A home battery's breaker sits in a steel pocket under a clear flap. This part carries the flap and latches it.

- Datum: breaker's centre on the pocket's floor; x forward, y up, z out.
- Floor: window 46 x 55 mm; M4 threads at (-40, ±29.5) and (40, ±39); 10 mm holes at (±34, ±13.5) to terminal screws, reached with this part off.
- Breaker nose: 45 x 54 mm, to z = 8.
- Foam under this part: 2 mm, pressed to 1.3 mm.
- Flap: 64 x 84 mm, rim at z = 5.7, on 2.4 mm foam pressed to 1.5 mm. Its arms, 2.2 mm thick at y = ±18, turn on a 3 mm pin at x = 41, z = 12.
- Flap's latching nose: 20 mm wide, top edge at x = -47.6, z = 20. One thumb frees it.
- Room: x from -58 to 57, z to 28.
- IP65; 10,000 a year.

Base, hinge and catch are one injection moulding. PC V0 is flame retardant and elastic enough for the catch.

The base is 96 x 92 mm and 2.9 mm thick. It stands on four stops 1.3 mm high, which set the lower foam's squeeze. Its top at z = 4.2 leaves the upper foam 1.5 mm under the flap's rim. A collar 4 mm high inside that foam holds back drops that get past.

The catch is a tongue 16 mm wide and 1.6 mm thick, whose barb reaches 1.1 mm over the flap's nose. Bending it 1.5 mm, over 15.8 mm, frees the flap: 1.5 x 1.6 x 1.5 / 15.8² = 1.4% strain. It goes on to z = 26 as a thumb piece. An opening in the base under the barb lets the mould's core form it without a slide.

Two lugs on each side hold the pin, at least 0.3 mm from the flap's arms.

CAD program (FreeCAD, mm):

```python
"""Flap frame."""

import math

import FreeCAD as App
import Part
from FreeCAD import Vector

SIDES = (-1, 1)
CLEAR = {3: 3.4, 4: 4.5, 5: 5.5, 6: 6.6, 8: 8.4}
DRAFT = 1
BREAKER_W = 54
NOSE_W = 45
FLAP_BASE, FLAP_APRON, FLAP_SEAT, FLAP_DECK = (96, 92, 10), (-52, 42), 1.3, 4.2
FLAP_W = 64
FLAP_H = 84
FLAP_WALL = 2
FLAP_TOP = 26
COLLAR, COLLAR_H = (FLAP_W - 8, FLAP_H - 8), 4
KNUCKLE_T = 2.2
KNUCKLE_REACH = 4.5
KNUCKLE_Y = (18, 20.5, 29)
FLAP_STOP = 8
FLAP_SCREWS = [(-40, -29.5), (-40, 29.5), (40, -39), (40, 39)]
HINGE_X = 41
HINGE_Z = 12
HINGE_PIN = 3
HINGE_R = 4
CATCH_X = -48
CATCH_W = 16
CATCH_T = 1.6
CATCH_Z = 20
CATCH_ROOT, CATCH_BARB, CATCH_RAMP, CATCH_FILLET = CATCH_X - 0.2, 1.5, 3.6, 0.8


def outline(corners, z, inset=0):
    """Closed wire round right-angled corners (x, y, radius), given anticlockwise."""
    points = [Vector(x, y, z) for x, y, _ in corners]
    ends, arcs = [], []
    for i, (_, _, radius) in enumerate(corners):
        here = points[i]
        back = (points[i - 1] - here).normalize()
        ahead = (points[(i + 1) % len(points)] - here).normalize()
        turn = 1 if ahead.cross(back).z > 0 else -1  # -1 at an inside corner
        here = here + (back + ahead) * (turn * inset)
        if radius:
            radius -= turn * inset
        start, end = here + back * radius, here + ahead * radius
        ends.append((start, end))
        middle = here + (back + ahead) * (radius * (1 - math.sqrt(0.5)))
        arcs.append(Part.Arc(start, middle, end).toShape() if radius else None)
    edges = []
    for i, arc in enumerate(arcs):
        if arc:
            edges.append(arc)
        edges.append(Part.LineSegment(ends[i][1], ends[(i + 1) % len(ends)][0]).toShape())
    return Part.Wire(edges)


def span(x0, x1, y0, y1, radius=0):
    return [(x0, y0, radius), (x1, y0, radius), (x1, y1, radius), (x0, y1, radius)]


def centred(length, width, radius=0):
    return span(-length / 2, length / 2, -width / 2, width / 2, radius)


def drafted(corners, z0, z1, draft=DRAFT):
    """Solid from z0 to z1 that narrows towards z1."""
    inset = abs(z1 - z0) * math.tan(math.radians(draft))
    return Part.makeLoft([outline(corners, z0), outline(corners, z1, inset)], True, True)


drilled = True

# deck, with an apron under the catch
reach, width = FLAP_APRON
length, depth, radius = FLAP_BASE
deck = drafted([
    (length / 2, -depth / 2, radius),
    (length / 2, depth / 2, radius),
    (-length / 2, depth / 2, radius),
    (-length / 2, width / 2, 1.5),
    (reach, width / 2, 2),
    (reach, -width / 2, 2),
    (-length / 2, -width / 2, 1.5),
    (-length / 2, -depth / 2, radius),
], FLAP_DECK, FLAP_SEAT)

# collar inside the seal
collar = drafted(centred(*COLLAR, FLAP_WALL + 1.5), FLAP_DECK, FLAP_DECK + COLLAR_H)
collar = collar.cut(drafted(centred(*(size - 2 * FLAP_WALL for size in COLLAR), 1.5),
                            FLAP_DECK, FLAP_DECK + COLLAR_H, -DRAFT))

# hinge lugs
lug_top = HINGE_Z + KNUCKLE_REACH
lugs = []
for side in SIDES:
    for y in KNUCKLE_Y[1:]:
        lugs.append(drafted(span(HINGE_X - KNUCKLE_REACH - 0.5, HINGE_X + KNUCKLE_REACH + 0.5,
                                 side * y - KNUCKLE_T / 2, side * y + KNUCKLE_T / 2),
                            FLAP_DECK, lug_top))
base = deck.multiFuse([collar] + lugs).removeSplitter()
base = base.makeFillet(HINGE_R, [
    e for e in base.Edges
    if abs(e.CenterOfMass.z - lug_top) < 1e-4 and e.BoundBox.XLength < 0.01])

# inside corners, where the collar and the lugs stand on the deck
base = base.makeFillet(0.8, [
    e for e in base.Edges
    if abs(e.CenterOfMass.z - FLAP_DECK) < 1e-4
    and -COLLAR[0] / 2 - 1 < e.CenterOfMass.x < length / 2 - 1
    and abs(e.CenterOfMass.y) < COLLAR[1] / 2 + 1])

# catch, with its barb and thumb piece
back, tip = CATCH_X - CATCH_T, FLAP_TOP
profile = [(back - 0.2, FLAP_DECK), (back - 1.3, FLAP_DECK), (back, FLAP_DECK - 1), (CATCH_ROOT, FLAP_DECK),
           (CATCH_X, CATCH_Z), (CATCH_X + CATCH_BARB, CATCH_Z), (CATCH_X + CATCH_BARB, CATCH_Z + 0.6),
           (CATCH_X, CATCH_Z + CATCH_RAMP), (CATCH_X - 0.1, tip), (back + 0.1, tip)]
points = [Vector(x, -CATCH_W / 2, z) for x, z in profile]
catch = Part.Face(Part.makePolygon(points + points[:1])).extrude(Vector(0, CATCH_W, 0))
heel = Vector(back - 0.2, 0, FLAP_DECK)
catch = catch.makeFillet(CATCH_FILLET, [e for e in catch.Edges if (e.CenterOfMass - heel).Length < 0.01])

# draft on the catch's edges
for side in SIDES:
    points = [Vector(CATCH_X - 3, side * CATCH_W / 2, FLAP_DECK),
              Vector(CATCH_X - 3, side * CATCH_W / 2, tip),
              Vector(CATCH_X - 3, side * (CATCH_W / 2 - 0.5), tip)]
    catch = catch.cut(Part.Face(Part.makePolygon(points + points[:1])).extrude(Vector(6, 0, 0)))
base = base.fuse(catch).removeSplitter()

# stops outside the gasket
stops = [Part.makeCone(FLAP_STOP / 2 - 0.1, FLAP_STOP / 2, FLAP_SEAT, Vector(x, y, 0)) for x, y in FLAP_SCREWS]
base = base.multiFuse(stops).removeSplitter()
for x, y in FLAP_SCREWS:
    base = base.cut(Part.makeCone(CLEAR[4] / 2 + 0.1, CLEAR[4] / 2, FLAP_DECK, Vector(x, y, 0)))

nose = Part.Face(outline(centred(NOSE_W + 2, BREAKER_W + 2, 1), 0)).extrude(Vector(0, 0, FLAP_DECK))
base = base.cut(nose)
# window under the barb
window = Part.makeBox(CATCH_X + 3 - CATCH_ROOT, CATCH_W + 1, FLAP_DECK,
                      Vector(CATCH_ROOT, -CATCH_W / 2 - 0.5, 0))
base = base.cut(window)

if drilled:
    base = base.cut(Part.makeCylinder(HINGE_PIN / 2, depth, Vector(HINGE_X, -depth / 2, HINGE_Z), Vector(0, 1, 0)))

result = base.removeSplitter()
Part.show(result)
```
